An actuator's ball nut can overrun its retracted position at up to 250 mm/s, with 680 N of motor thrust behind it and a load of up to 10 kg on its rod. This piece cushions it against the bearing block.

- Datum: the block's front face, which has a recess 23.1 mm across and 2 mm deep round the axis.
- A 12 mm screw turns through the middle.
- The nut's flange is flat, 40 mm across with two flats at 30. At the end of the stroke it stands 11 mm from the datum, and it needs 4 mm of free overtravel.
- Four screw heads, 7 mm across and 4 mm high, stand out of the flange toward the block on a 32 mm circle. They must not strike the block.
- Grease is present.
- 600 a year.

The cushion has to be tall enough to keep the screw heads off the block, yet leave the flange its overtravel. Of the 11 mm, 4 stay free, so 7 mm may stand proud. With 2 mm in the recess, the ring is 9 mm long. When the flange touches it, the heads are still 3 mm from the block, and the squeeze must stay under that.

The outside is 23 mm, which fits the recess and passes 1 mm inside the screw heads. The ring is glued into the recess, or it could slip out and ride on the turning screw. The 14 mm bore clears the turning screw by 1 mm all round. That leaves 262 mm² of face, so 680 N presses with 2.6 MPa. Polyurethane keeps its volume, so the ring bulges as it is squeezed. Once it fills the 1 mm of room inside and out, its section is 378 mm², and the 7 mm that stand proud are then 7 × 262 / 378 = 4.9 mm high. So after about 2 mm of squeeze at the latest it touches the heads or the turning screw, before the heads reach the block. The heads only slide along it, and between the four of them it can bulge further out; the turning screw would wear it. How far a blow at full speed squeezes it is to be tested, and the ring must not touch the screw.

Polyurethane suits repeated blows and grease. The shape is a plain ring, so it is a slice sawn from extruded tube and needs no mould.

The part in build123d (millimetres):

```python
"""Rear buffer. z = 0 is the end that the nut strikes, 7 mm ahead of the block's front face; z points into the block."""

from build123d import *

REAR_BUFFER_D, REAR_BUFFER_BORE, REAR_BUFFER_L = 23, 14, 9


def half_section(points):
    """The half section of a round piece, from (diameter, z) corners."""
    with BuildSketch(Plane.XZ) as section:
        with BuildLine():
            Polyline([(d / 2, z) for d, z in points], close=True)
        make_face()
    return section.sketch


def ring_section(outside, bore, length, edge=0):
    if not edge:
        return half_section([(bore, 0), (outside, 0), (outside, length), (bore, length)])
    e = edge
    return half_section([(bore, e), (bore + 2 * e, 0), (outside - 2 * e, 0), (outside, e), (outside, length - e),
                         (outside - 2 * e, length), (bore + 2 * e, length), (bore, length - e)])


with BuildPart() as buffer:
    revolve(ring_section(REAR_BUFFER_D, REAR_BUFFER_BORE, REAR_BUFFER_L), Axis.Z)

result = buffer.part
```
